- Fixed half of a plug-in arm joint on a drone. It takes arms whose rotor turns anticlockwise and must refuse the others.
- Datum: the joint face, x = 0, with x outward along the arm.
- Body stub: nylon, 48 mm outside, end face at x = -13, bore 45 mm down to x = -37.5. It has four 2.7 mm screw holes at x = -32, 30° to each side of top and bottom.
- Frame tube: 28 mm outside, ends at x = -39.
- Arm spigot: 35.95 mm diameter, 35 long, with a 40 mm flange and, at x = -8.5, an O-ring that seals in the socket's bore. It has keyways 3.05 mm wide at the top and 2.5 mm wide at 120° anticlockwise, seen from outside, for pins at x = -16.
- The arm's collar has an M42 x 1.5 thread, with a plain 42.2 mm bore from x = -11 to x = -8, and must not shake loose.
- A 16 mm connector with a flat 7.2 mm below its axis faces outward at x = -37.
- Load: 27 N upward at x = 253. Rain outside.
- 600 a year.

Nearly every face is round about one axis, so the socket is turned from 6061-T6. The connector's flatted hole is milled, and the socket is then cross-drilled and anodised.

The load should reach the frame tube and not the nylon. A sleeve of 28.3 mm bore takes the tube over 14 mm. At 31 mm outside it sees 8 N m on 893 mm³, or 9 MPa.

In the stub it bonds on two lands of 44.8 mm, each 6 mm long, relieved between them. A 48 mm flange sets the depth. Four M2.5 holes in the inner land back up the bond.

The bore is 36 mm with a lead-in. The connector is glued into a 1.5 mm web, and its flat keeps it from turning. Holes of 2.98 and 1.98 mm grip a 3 mm key pin at the top and a 2 mm coding pin at 120°. An arm of the other hand meets the coding pin with solid metal.

Behind the M42 thread, a groove of 39.6 mm takes an O-ring that drags on the collar. It leaves a 1.8 mm wall.

The part in FreeCAD (millimetres):

```python
"""Socket CCW. X runs outward along the arm from the drone's centre, so the joint face, x = 0 in the brief, is at x = 247 here. Z is up."""

import FreeCAD as App
import Part
from FreeCAD import Vector

GLUE = 0.1  # bond line
LEAD = 0.5  # lead-in chamfer
STUB_D = 48
STUB_END = 234
JOINT_R = 247
THREAD_D = 42
THREAD_START = 239
LOCK_START = 236.7
SOCKET_START, SOCKET_CONE, SOCKET_WEB, SOCKET_FLOOR = 194, 205, 208, 209.5  # the frame tube stops on a web that holds the connector
SOCKET_D, SOCKET_WAIST, LOCK_GROOVE_D = 44.8, 38.5, 39.6
SOCKET_LANDS = (212, 218, 228)  # the socket is relieved between its two bonding lands
SOCKET_FLANGE = 1.5
SOCKET_BORE = 36
SLEEVE_D, SLEEVE_BORE, WEB_HOLE = 31, 28.3, 14
SOCKET_SCREW_R, SOCKET_SCREW_ANGLES = 215, (30, 150, 210, 330)
KEY_R = 231
KEY_L = 6
KEY_PRESS = 0.02
KEY_D, CODE_D, CODE_ANGLE = 3, 2, 120
KEYS = [(KEY_D, 0), (CODE_D, CODE_ANGLE)]
PLUG_D = 16
PLUG_FLAT = 7.2


def outline(points):
    """The half section of a round piece."""
    return Part.Face(Part.makePolygon([Vector(x, r, 0) for x, r in points + points[:1]]))


def on_tube(x, angle, radius):
    """A place on a tube along X, facing out, at an angle from the top."""
    turn = App.Placement(Vector(0, 0, 0), App.Rotation(Vector(1, 0, 0), angle))
    return turn * App.Placement(Vector(x, 0, radius), App.Rotation())


def hole(place, radius, depth):
    """A drill that goes down from a place."""
    drill = Part.makeCylinder(radius, depth, Vector(0, 0, 0), Vector(0, 0, -1))
    return drill.transformed(place.toMatrix())


SOCKET_OUTSIDE = [(SOCKET_START, SLEEVE_D / 2), (SOCKET_CONE, SLEEVE_D / 2), (SOCKET_WEB, SOCKET_WAIST / 2),
                  (SOCKET_LANDS[0], SOCKET_WAIST / 2), (SOCKET_LANDS[0], SOCKET_D / 2 - LEAD), (SOCKET_LANDS[0] + LEAD, SOCKET_D / 2),
                  (SOCKET_LANDS[1], SOCKET_D / 2), (SOCKET_LANDS[1], SOCKET_WAIST / 2), (SOCKET_LANDS[2], SOCKET_WAIST / 2), (SOCKET_LANDS[2], SOCKET_D / 2),
                  (STUB_END, SOCKET_D / 2), (STUB_END, STUB_D / 2), (STUB_END + SOCKET_FLANGE, STUB_D / 2), (STUB_END + SOCKET_FLANGE, THREAD_D / 2),
                  (LOCK_START, THREAD_D / 2), (LOCK_START, LOCK_GROOVE_D / 2), (THREAD_START, LOCK_GROOVE_D / 2), (THREAD_START, THREAD_D / 2), (JOINT_R - 1, THREAD_D / 2), (JOINT_R, THREAD_D / 2 - 1)]
SOCKET_INSIDE = [(JOINT_R, SOCKET_BORE / 2 + LEAD), (JOINT_R - 3 * LEAD, SOCKET_BORE / 2), (SOCKET_FLOOR, SOCKET_BORE / 2), (SOCKET_FLOOR, WEB_HOLE / 2),
                 (SOCKET_WEB, WEB_HOLE / 2), (SOCKET_WEB, SLEEVE_BORE / 2), (SOCKET_START + LEAD, SLEEVE_BORE / 2), (SOCKET_START, SLEEVE_BORE / 2 + LEAD)]


def plug(play=0.0):
    """The round plug with its flat, as deep as the web."""
    depth = SOCKET_FLOOR - SOCKET_WEB
    body = Part.makeCylinder(PLUG_D / 2 + play, depth, Vector(SOCKET_WEB, 0, 0), Vector(1, 0, 0))
    flat = Part.makeBox(depth, PLUG_D, PLUG_D, Vector(SOCKET_WEB, -PLUG_D / 2, -PLUG_FLAT - play - PLUG_D))
    return body.cut(flat)


socket = outline(SOCKET_OUTSIDE + SOCKET_INSIDE).revolve(Vector(0, 0, 0), Vector(1, 0, 0), 360)
socket = socket.cut(plug(GLUE))
for angle in SOCKET_SCREW_ANGLES:
    socket = socket.cut(hole(on_tube(SOCKET_SCREW_R, angle, SOCKET_D / 2), 2.5 / 2, 6))
for d, angle in KEYS:
    socket = socket.cut(hole(on_tube(KEY_R, angle, SOCKET_D / 2), (d - KEY_PRESS) / 2, KEY_L))

result = socket
Part.show(result)
```
